Design the housing that joins a frameless motor to its gearbox in a wheel drive. Depths run from the gearbox's face toward the motor.

- Gearbox: 104 mm face, 50 mm register 3 mm deep, four M4 threads on a 95 mm circle. Long screws come through from the motor's rear.
- Stator: 85 mm outside, its stack from 13.5 to 39.5 mm. The windings are 79 mm across and reach 4.5 mm beyond each end.
- The rotor runs inside the stator with a 0.5 mm air gap.
- Front bearing: 15 x 28 x 7 mm, from 1 to 8 mm. A wave washer on its gearbox side needs 1.5 mm when pressed, and the shaft's 12 mm end passes on.
- Rear end shield: its face is at 47 mm, with an 85 mm pilot 2 mm long.
- Peak motor torque is 3.8 N m.
- The drive sits in a box 116 mm square inside.
- Quantity: 40 a year.

The 0.5 mm air gap sets the method. Stator seat and bearing seat must share one axis, so both are bored in one chucking, in a housing turned from 6061-T6.

The 85 mm seat runs in from the rear to a shoulder at 13.5 mm, which stops the stack. Its open end also takes the end shield's pilot. Beyond the shoulder an 81 mm bore clears the windings, with 1 mm left to the 8 mm end wall. The bearing seat goes through that wall into the gearbox pilot, so the washer's room costs no length. A 2 mm lip with a 22 mm bore backs the washer.

The outside is 104 mm, like the gearbox. That gives a 9.5 mm wall, and the four 4.5 mm screw holes keep 2.25 mm of metal outside and 2.75 mm inside. The stator is bonded in, and torque hardly loads the bond: 3,800 / 42.5 = 89 N over 6,900 mm².

The part in FreeCAD (millimetres):

```python
"""Motor housing.

z = 0 is the gearbox's face and the motor lies toward -z, so a depth of 13.5 mm is z = -13.5.
MOTOR_X, STACK_X and GEAR_X are places along the axle, counted outward from the vehicle's middle: the housing's rear, the stack's rear and the gearbox's face.
"""

import math
import FreeCAD as App
import Part
from FreeCAD import Vector

MOTOR_X = 40
GEAR_X = 87
MOTOR_BEARING = (15, 28, 7)
MOTOR_D = 104
MOTOR_PILOT_D = 50
TIE_CIRCLE = 95
MOTOR_WALL = 8
STATOR_D = 85
STACK_L = 26
STACK_X = 47.5
WAVE_ROOM = 1.5
SLIP = 0.04
CLEAR = {3: 3.4, 4: 4.5, 5: 5.5, 6: 6.6, 8: 9, 10: 11}


def sin(degrees):
    return math.sin(math.radians(degrees))


def cos(degrees):
    return math.cos(math.radians(degrees))


def circle_of(d, count, start=0):
    return [(d / 2 * cos(start + 360 * k / count), d / 2 * sin(start + 360 * k / count)) for k in range(count)]


def steps(start, *lands):
    """Turned diameters from z = start on: each land is (diameter, z at which it ends)."""
    cylinders, z = [], start
    for d, end in lands:
        cylinders.append(Part.makeCylinder(d / 2, end - z, Vector(0, 0, z)))
        z = end
    return cylinders[0].multiFuse(cylinders[1:]).removeSplitter()


def lead_in(part, size, *rims):
    """Chamfers the round edges given as (diameter, z)."""
    edges = [e for e in part.Edges if isinstance(e.Curve, Part.Circle)]
    return part.makeChamfer(size, [e for e in edges if any(abs(2 * e.Curve.Radius - d) < 0.08 and (e.Curve.Center - Vector(0, 0, z)).Length < 0.01 for d, z in rims)])


def holes(part, d, points, z, depth):
    """Holes down from the face at z."""
    return part.cut([Part.makeCylinder(d / 2, depth, Vector(x, y, z - depth)) for x, y in points])


TIE_HOLES = circle_of(TIE_CIRCLE, 4, 45)
MOTOR_L = GEAR_X - MOTOR_X

_, seat, width = MOTOR_BEARING
part = steps(-MOTOR_L, (MOTOR_D, 0), (MOTOR_PILOT_D - SLIP, 2.5))
part = part.cut(steps(-MOTOR_L, (STATOR_D, STACK_X + STACK_L - GEAR_X), (STATOR_D - 4, -MOTOR_WALL), (seat, width + WAVE_ROOM - MOTOR_WALL), (seat - 6, 2.5)))
part = lead_in(part, 0.5, (MOTOR_D, -MOTOR_L), (MOTOR_D, 0), (MOTOR_PILOT_D, 2.5), (STATOR_D, -MOTOR_L), (seat, -MOTOR_WALL))
part = holes(part, CLEAR[4], TIE_HOLES, 0, MOTOR_L)

result = part
Part.show(result)
```
